This shaft turns a cryopump's valve disc from the crank pin and leads exhaust helium from the disc's centre back to the crankcase; 300 a year. From the drive's mid-plane, the yoke's face is at 6 mm, the 5.95 mm pin tip ends at 11 mm on a 12.5 mm radius inside a 44 mm opening, two bearings of 10 mm bore sit from 13 to 23 mm, and a 10.2 mm bore runs on to the disc's face at 37 mm. The disc's slot, 4 mm wide on one side and 5 mm on the other, grips from 41 mm on and drags with 1.8 N·m; seen from the disc, the pin stands 240° anticlockwise from the narrow side.

Torque and gas share one axis, so the shaft is hollow. I turn it from heat-treated 42CrMo4 with a 6 mm bore right through.

A 38 mm driver plate, 4 mm thick, has a slot 6 mm wide and 8 mm long for the pin; the extra length takes up small errors between the two axes. The yoke is only 1 mm away, so a recess of 14 mm, 1.5 mm deep, lets the exhaust out sideways. The bearing seat is ground to 10.008 mm, and the shaft beyond it is 9.9 mm.

The end is milled into two prongs, 3.95 and 4.95 mm wide and 9 mm long, so the disc cannot go on half a turn wrong. The narrow prong is the weakest place, about 2 by 4 mm. Its share of the drag, 198 N at 6.5 mm, gives about 250 MPa, which calls for this steel.

CAD program (FreeCAD, mm):

```python
"""Valve shaft."""

import FreeCAD as App
import Part
from FreeCAD import Vector

SLIP = 0.1
RUN = 0.05
BEARING_FIT = 0.008
THROW = 12.5
VALVE_BEARING = (10, 12.9, 19, 5)
CRANK_Y = 7
PIN_TIP = 6
PIN_SLOT = 2
VALVE_BACK = 13
VALVE_L = 24
PORT_D = 6
VALVE_LEAD = 60
DRIVER_D, DRIVER_T, DRIVER_COLLAR = 38, 4, 12.5
TANG_W = 4
TANG_WIDE = 5
TANG_L = 9
OUTLET_D, OUTLET_L = 14, 1.5  # lets the exhaust out past the yoke
VALVE_FACE = VALVE_BACK + VALVE_L


def boss(d, z0, z1):
    return Part.makeCylinder(d / 2, z1 - z0, Vector(0, 0, z0))


tip = VALVE_FACE + TANG_L
part = boss(DRIVER_D, CRANK_Y, CRANK_Y + DRIVER_T).multiFuse([
    boss(DRIVER_COLLAR, CRANK_Y, VALVE_BACK),
    boss(VALVE_BEARING[0] + BEARING_FIT, VALVE_BACK, VALVE_BACK + 2 * VALVE_BEARING[3]),
    boss(VALVE_BEARING[0] - SLIP, VALVE_BACK, tip),
]).removeSplitter()
part = part.cut(boss(PORT_D, CRANK_Y, tip))
part = part.cut(boss(OUTLET_D, CRANK_Y, CRANK_Y + OUTLET_L))

for x, width in (0, TANG_W), (-DRIVER_COLLAR, TANG_WIDE):
    flat = (width - RUN) / 2
    for y in (-flat - DRIVER_COLLAR, flat):
        part = part.cut(Part.makeBox(DRIVER_COLLAR, DRIVER_COLLAR, TANG_L, Vector(x, y, VALVE_FACE)))

# takes the crank pin's tip
r = PIN_TIP / 2
x0, x1 = -THROW - PIN_SLOT / 2, -THROW + PIN_SLOT / 2
slot = Part.Wire([
    Part.LineSegment(Vector(x0, -r, CRANK_Y), Vector(x1, -r, CRANK_Y)).toShape(),
    Part.Arc(Vector(x1, -r, CRANK_Y), Vector(x1 + r, 0, CRANK_Y), Vector(x1, r, CRANK_Y)).toShape(),
    Part.LineSegment(Vector(x1, r, CRANK_Y), Vector(x0, r, CRANK_Y)).toShape(),
    Part.Arc(Vector(x0, r, CRANK_Y), Vector(x0 - r, 0, CRANK_Y), Vector(x0, -r, CRANK_Y)).toShape(),
])
slot = Part.Face(slot).extrude(Vector(0, 0, DRIVER_T))
slot.rotate(Vector(0, 0, 0), Vector(0, 0, 1), VALVE_LEAD)
part = part.cut(slot)

result = part.removeSplitter()
Part.show(result)
```
